A robot's camera head needs a weatherproof cover that slides on from the front over the finished inside, 100 a year. From the neck's top on the turning axis, y rearward, it joins a 234 × 127 mm front frame, 4 to 131 mm high with R10 upper and R6 lower corners, at y = -112, and reaches a back plate at y = 112; below, it meets a 218 mm wide base whose underside is at 6 mm, with M4 threads at x = ±101, y = -100 and 92. Light strips 28 mm high, centred at 65 mm, run along both sides from y = -10 to the rear, a 40 mm bearing lip hangs through the base, the inside reaches 120 mm high, and people push with 140 N from the side and 250 N from above.

The cover is one profile from front to back, so I fold it from 2 mm 5052 sheet and weld it to the front frame. Its outline follows the frame, 234 × 127 mm with the same corner radii, and it is 224 mm long.

Underneath, the sheet turns in by 24 mm a side and stops. The 186 mm opening lets the cover slide past the bearing lip. The two flanges lie under the base and take its four screws from below, out of the rain.

The slots for the light strips run out at the rear edge and have rounded front ends.

With 250 N on the roof and all edges held, the plate formula gives 0.0116 × 250 × 230² / 51,300 = 3 mm of sag, against 9 mm of room inside. The rear edge has only the back plate's support, so this is to be tested.

CAD program (FreeCAD, mm):

```python
"""Head hood."""

import FreeCAD as App
import Part
from FreeCAD import Vector


def grid(dx, dy, x=0, y=0):
    return [(x + i * dx / 2, y + j * dy / 2) for j in (-1, 1) for i in (-1, 1)]


CLEAR = {3: 3.4, 4: 4.5, 5: 5.5, 6: 6.6, 8: 9}
SHEET = 2
HEAD_W = 234
HEAD_FRONT = -118
HEAD_REAR = 112
HEAD_LOW = 4
HEAD_TOP = 131
HEAD_R = 10
HEAD_FOOT_R = 6
BEZEL_DEPTH = 6
HEAD_LIP = 24
HEAD_SCREWS = grid(202, 192, y=-4)
STRIP_FROM = -10
STRIP_Z = 65
STRIP_H = 28


def head_block(inset=0):
    front = HEAD_FRONT + BEZEL_DEPTH
    low = HEAD_LOW + inset
    top = HEAD_TOP - inset
    block = Part.makeBox(
        HEAD_W - 2 * inset, HEAD_REAR - front, top - low,
        Vector(-HEAD_W / 2 + inset, front, low),
    )
    for z, radius in ((top, HEAD_R), (low, HEAD_FOOT_R)):
        edges = [e for e in block.Edges
                 if e.BoundBox.YLength > 1 and abs(e.CenterOfMass.z - z) < 0.01]
        block = block.makeFillet(radius - inset, edges)
    return block


def strip_block(end):
    block = Part.makeBox(
        2 * HEAD_W, end - STRIP_FROM, STRIP_H,
        Vector(-HEAD_W, STRIP_FROM, STRIP_Z - STRIP_H / 2),
    )
    edges = [e for e in block.Edges
             if e.BoundBox.XLength > 1 and abs(e.CenterOfMass.y - STRIP_FROM) < 0.01]
    return block.makeFillet(STRIP_H / 2 - 2, edges)


def make_head_hood():
    hood = head_block().cut(head_block(SHEET))
    opening_w = HEAD_W - 2 * HEAD_LIP
    opening_l = 2 * (HEAD_REAR - HEAD_FRONT)
    hood = hood.cut(Part.makeBox(
        opening_w, opening_l, SHEET,
        Vector(-opening_w / 2, -opening_l / 2, HEAD_LOW),
    ))
    for x, y in HEAD_SCREWS:
        hood = hood.cut(Part.makeCylinder(CLEAR[4] / 2, SHEET, Vector(x, y, HEAD_LOW)))
    hood = hood.cut(strip_block(HEAD_REAR + 1))
    return hood.removeSplitter()


result = make_head_hood()
Part.show(result)
```
